A spray head hangs from two parallel links by a pair of side members. Design one. Datum: the lower link's pivot, x forward, z up.

- Pivots: 25 mm pins at (0, 0) and at 150 mm distance, 32 degrees behind upright. Their spacing must match the links' other ends closely.
- Caps 46 mm across clamp the member at each pin.
- Head column: a flat side, 62 wide, centred at x = 70, in one plane with the seats at the pivots, with M6 threads at x = 54 and 86, z = -27 and -140.
- Load per member: 1.5 kN at the upper pivot, in any direction in its plane.
- Hot agent mist; weight here loads the arm at full reach.
- Two per machine, 600 a year.

Everything lies in one plane, so a flat plate will do. I choose stainless 304, 5 mm thick, which stands the agent without paint that the caps would crush. The laser cuts the outline. Both pivot holes are then bored to 25.02 mm in one set-up, because a wrong spacing would make the linkage bind.

The arm between the pivots is 66 mm wide. The worst bending is at the lower pivot: 1.5 kN x 150 mm = 225 N m. Across the bored hole the section modulus is about 3,430 mm³, giving 66 MPa.

That leaves metal to spare, so five slots of 38 x 27 take about 0.17 kg out of each plate. None comes nearer than 27 mm to a pivot, so the caps, 23 mm in radius, bear on a full ring. The foot is also 66 mm wide and spans the column's 62 mm side, with four 6.6 mm holes.

The part in OpenSCAD (millimetres):

```openscad
// Cheek.

$fn = 96;

CLEAR = 6.6;  // clearance hole for M6, ISO 273
COUPLER_L = 150;
COUPLER_LEAN = 32;

function polar(r, angle, start = [0, 0]) = start + r * [cos(angle), sin(angle)];

way = 90 + COUPLER_LEAN;
COUPLER = polar(COUPLER_L, way);
CHEEK_T = 5;
CHEEK_R = 33;
CHEEK_BORE = 25.02;
HEAD_OUT = 70;
// the foot's lower and upper edge from the lower pivot, and half its width
CHEEK_LOW = -153;
CHEEK_HIGH = -11;
CHEEK_HALF = 33;
CHEEK_SCREWS = [for (a = [-1, 1], z = [-140, -27]) [HEAD_OUT + a * 16, z]];
WINDOW_L = 38;
WINDOW_W = 27;
ARM_WINDOWS = [-49, 50, 104];
FOOT_WINDOWS = [-56, -110];
CORNER_R = 5;
eps = 0.1;

module slot(length, width) {
    hull()
        for (side = [-1, 1])
            translate([side * (length - width) / 2, 0])
                circle(d = width);
}

module drill(points, d, depth) {
    for (p = points)
        translate([p[0], p[1], -eps])
            cylinder(d = d, h = depth + 2 * eps);
}

module outline() {
    rear = HEAD_OUT - CHEEK_HALF;
    front = HEAD_OUT + CHEEK_HALF;
    knee = [rear, -(CHEEK_R + rear * cos(COUPLER_LEAN)) / sin(COUPLER_LEAN)];
    throat = [(CHEEK_R - CHEEK_HIGH * sin(COUPLER_LEAN)) / cos(COUPLER_LEAN), CHEEK_HIGH];
    corners = [knee, [rear, CHEEK_LOW], [front, CHEEK_LOW], [front, CHEEK_HIGH], throat];
    steps = $fn / 2;
    end_arc = [for (i = [0 : steps]) polar(CHEEK_R, way - 90 + i * 180 / steps, COUPLER)];

    // outer corners, then the knee and the throat
    offset(r = CORNER_R) offset(delta = -CORNER_R)
        offset(r = -CORNER_R) offset(delta = CORNER_R)
            polygon(concat(corners, end_arc));
}

// About the lower link's pivot, drawn lying flat: x is forward, and y is the brief's z.
module cheek() {
    difference() {
        linear_extrude(CHEEK_T)
            difference() {
                outline();
                for (along = ARM_WINDOWS)
                    translate(polar(along, way))
                        rotate(way)
                            slot(WINDOW_L, WINDOW_W);
                for (z = FOOT_WINDOWS)
                    translate([HEAD_OUT, z])
                        rotate(90)
                            slot(WINDOW_L, WINDOW_W);
            }
        drill([[0, 0], COUPLER], CHEEK_BORE, CHEEK_T);
        drill(CHEEK_SCREWS, CLEAR, CHEEK_T);
    }
}

cheek();
```
